Job: house the autopilot of a small electric aeroplane, soft-mounted, on a flat equipment plate, and carry a lid with the satellite receiver and compass on it.

- Autopilot: 50 x 32 x 12 mm, 28 g, on four gel cushions 8 mm across and 4 high, at 18 mm fore and aft and 11 mm to each side of its centre.
- It must be free to move on the cushions without touching anything.
- Plate: 2 mm thick, 60 mm wide. Two battery straps cross it, with 70 mm between them.
- The lid comes off upward; the plate can be reached from below to fix the box.
- Leads and two 2.4 mm air hoses leave at both ends, up to 12.4 mm from the centre line, 9 to 13 mm above the plate.
- Dry, -10 to 40 °C inside the fuselage; 60 a year.

The straps set the length: 66 mm leaves 2 mm to each. With 46 mm of width the box stays well inside the plate. At 60 a year a printed PA12 tray needs no tool, and 1.2 mm walls are enough for a few tens of grams.

Inside, the autopilot has 6.8 mm at the ends and 5.8 mm at the sides. Floor, cushions and unit add up to 17.2 mm, so a height of 20 leaves 2.8 mm under the lid.

Four 5.6 mm posts stand in the corners, where they miss the unit by about 3 mm. Each has a 1.7 mm hole right through, for 2.2 mm tapping screws. The same posts can therefore take the lid's screws from above and the plate's from below.

Both end walls are cut away over 26 mm, from 4 mm above the base to the rim. Leads and hoses drop in from above, with their plugs already on.

CAD program (FreeCAD, mm):

```python
"""Autopilot box."""

import FreeCAD as App
import Part
from FreeCAD import Vector

PILOT = 1.7
BOX_SIZE = (66, 46, 20)
BOX_WALL = 1.2
BOX_POST = (29.5, 19.5)


def rounded_block(length, width, height, radius, z=0):
    """A block centred on the Z axis, with rounded upright edges."""
    block = Part.makeBox(length, width, height, Vector(-length / 2, -width / 2, z))
    upright = [e for e in block.Edges if e.BoundBox.ZLength > height / 2]
    return block.makeFillet(radius, upright)


box = rounded_block(*BOX_SIZE, 3)
inside = rounded_block(
    BOX_SIZE[0] - 2 * BOX_WALL,
    BOX_SIZE[1] - 2 * BOX_WALL,
    BOX_SIZE[2],
    3 - BOX_WALL,
    BOX_WALL,
)
box = box.cut(inside)

corners = [(x, y) for x in (-BOX_POST[0], BOX_POST[0]) for y in (-BOX_POST[1], BOX_POST[1])]
posts = [Part.makeCylinder(2.8, BOX_SIZE[2], Vector(x, y, 0)) for x, y in corners]
box = box.multiFuse(posts).removeSplitter()

holes = [Part.makeCylinder(PILOT / 2, BOX_SIZE[2] + 2, Vector(x, y, -1)) for x, y in corners]
box = box.cut(holes)

# leads and hoses leave at both ends
box = box.cut(Part.makeBox(80, 26, BOX_SIZE[2], Vector(-40, -13, 4)))

result = box.removeSplitter()
Part.show(result)
```
